- Joins an electric gripper to the tool flange of a robot arm.
- Datum: the flange's front face; distances run toward the gripper.
- Flange (ISO 9409-1-50-4-M6): 63 mm boss, 7 mm high, in front of an 87 mm body. Four M6 threads, 9 mm deep, on a 50 mm circle. A 6 mm dowel on the same circle, midway between two threads, stands out by 6 mm.
- Gripper: its rim, 80 mm across, sits at 7. Inside is a 68 mm pocket, 10.5 mm deep. Four radial M4 screws enter through its wall at 12; one is in line with the dowel.
- Loads: 10 kg in all, and up to 70 Nm of twist in a hard stop.
- The gripper must come off without loosening the adapter. Indoors; 200 a year.

The gripper is held from the side and the flange from the front, so the adapter is a stepped disc of 6061-T6, turned in two chuckings. An 85 mm rim reaches back over the flange's boss and centres on it, stopping 0.5 mm short of the body behind, so that the front faces meet first.

With the boss centring, the dowel only has to set the angle. It enters a short radial slot, 6.03 mm wide, and the two do not fight.

A 67.96 mm spigot, 10 mm long, fills the gripper's pocket and takes its M4 threads; at 70 Nm each screw sees 70/(4 × 0.034) = 515 N. The M6 heads are sunk in the spigot, which leaves 8.5 mm of metal under each. They stay tight while the gripper is changed.

CAD program (FreeCAD, mm):

```python
"""Adapter. The flange's boss centres it; the dowel only clocks it, in a radial slot."""

import FreeCAD as App
import Part
from FreeCAD import Vector

PITCH = {2: 0.4, 3: 0.5, 4: 0.7, 5: 0.8, 6: 1.0, 8: 1.25, 10: 1.5, 12: 1.75}  # ISO 261 coarse
CLEAR = {3: 3.4, 4: 4.5, 5: 5.5, 6: 6.6, 8: 9, 10: 11}  # ISO 273 medium
LEAD_IN = 0.5
SLIP = 0.04  # comes off a spigot that is pushed in by hand
GAP = 0.5  # between a housing and the link that it turns
TOOL_FLANGE = dict(boss=63, boss_h=7, pcd=50)  # ISO 9409-1-50-4-M6
ADAPTER = dict(d=85, thick=7, spigot=68, spigot_h=10, screw_z=12, slot=(7, 6.03), slot_deep=7)


def circle_of(count, pcd, z=0.0, start=None):
    """Places evenly round a bolt circle, half a step off the x axis unless a start is given."""
    start = 180 / count if start is None else start
    out = App.Placement(Vector(pcd / 2, 0, z), App.Rotation())
    return [App.Placement(Vector(0, 0, 0), App.Rotation(Vector(0, 0, 1), start + 360 * k / count)) * out
            for k in range(count)]


def radial(count, d, z, start=None):
    turn = App.Placement(Vector(0, 0, 0), App.Rotation(Vector(0, 1, 0), 90))
    return [p * turn for p in circle_of(count, d, z, start)]


def hole_shape(d, depth, kind="plain"):
    """A blind thread is drilled three pitches deeper."""
    above = 0.05
    hole = Part.makeCylinder(d / 2, depth + above, Vector(0, 0, -depth))
    if kind == "blind":
        deeper = 3 * PITCH[d]
        hole = hole.fuse(Part.makeCylinder((d - PITCH[d]) / 2, deeper, Vector(0, 0, -depth - deeper)))
    return hole


def drill(places, d, depth, kind="plain"):
    hole = hole_shape(d, depth, kind)
    return [hole.transformed(p.toMatrix()) for p in places]


def half_section(points):
    """The half section through (diameter, z) points, to be revolved about z."""
    corners = [Vector(d / 2, 0, z) for d, z in points]
    return Part.Face(Part.makePolygon(corners + corners[:1]))


TOOL_DOWEL = Vector(TOOL_FLANGE["pcd"] / 2, 0, 0)  # an m6 pin, driven into the flange's H7 hole
ADAPTER_END = ADAPTER["thick"] + ADAPTER["spigot_h"]

rim = GAP - TOOL_FLANGE["boss_h"]
spigot = ADAPTER["spigot"] - SLIP
adapter = half_section([
    (ADAPTER["d"] - 2 * LEAD_IN, rim),
    (ADAPTER["d"], rim + LEAD_IN),
    (ADAPTER["d"], ADAPTER["thick"] - LEAD_IN),
    (ADAPTER["d"] - 2 * LEAD_IN, ADAPTER["thick"]),
    (spigot, ADAPTER["thick"]),
    (spigot, ADAPTER_END - LEAD_IN),
    (spigot - 2 * LEAD_IN, ADAPTER_END),
    (0, ADAPTER_END),
    (0, 0),
    (TOOL_FLANGE["boss"], 0),
    (TOOL_FLANGE["boss"], rim + LEAD_IN),
    (TOOL_FLANGE["boss"] + 2 * LEAD_IN, rim),
]).revolve(Vector(0, 0, 0), Vector(0, 0, 1), 360)

slot_long, slot_wide = ADAPTER["slot"]
r = slot_wide / 2
x = slot_long / 2 - r
slot = Part.Wire([
    Part.LineSegment(Vector(-x, -r, 0), Vector(x, -r, 0)).toShape(),
    Part.Arc(Vector(x, -r, 0), Vector(x + r, 0, 0), Vector(x, r, 0)).toShape(),
    Part.LineSegment(Vector(x, r, 0), Vector(-x, r, 0)).toShape(),
    Part.Arc(Vector(-x, r, 0), Vector(-x - r, 0, 0), Vector(-x, -r, 0)).toShape(),
])
slot = Part.Face(slot).extrude(Vector(0, 0, ADAPTER["slot_deep"])).translated(TOOL_DOWEL)
adapter = adapter.cut(slot)

bolts = drill(circle_of(4, TOOL_FLANGE["pcd"], ADAPTER_END), CLEAR[6], ADAPTER_END)
heads = drill(circle_of(4, TOOL_FLANGE["pcd"], ADAPTER_END), 11, 8.5)
collar = drill(radial(4, ADAPTER["spigot"], ADAPTER["screw_z"], 0), 4, 8, "blind")
for hole in bolts + heads + collar:
    adapter = adapter.cut(hole)

result = adapter
Part.show(result)
```
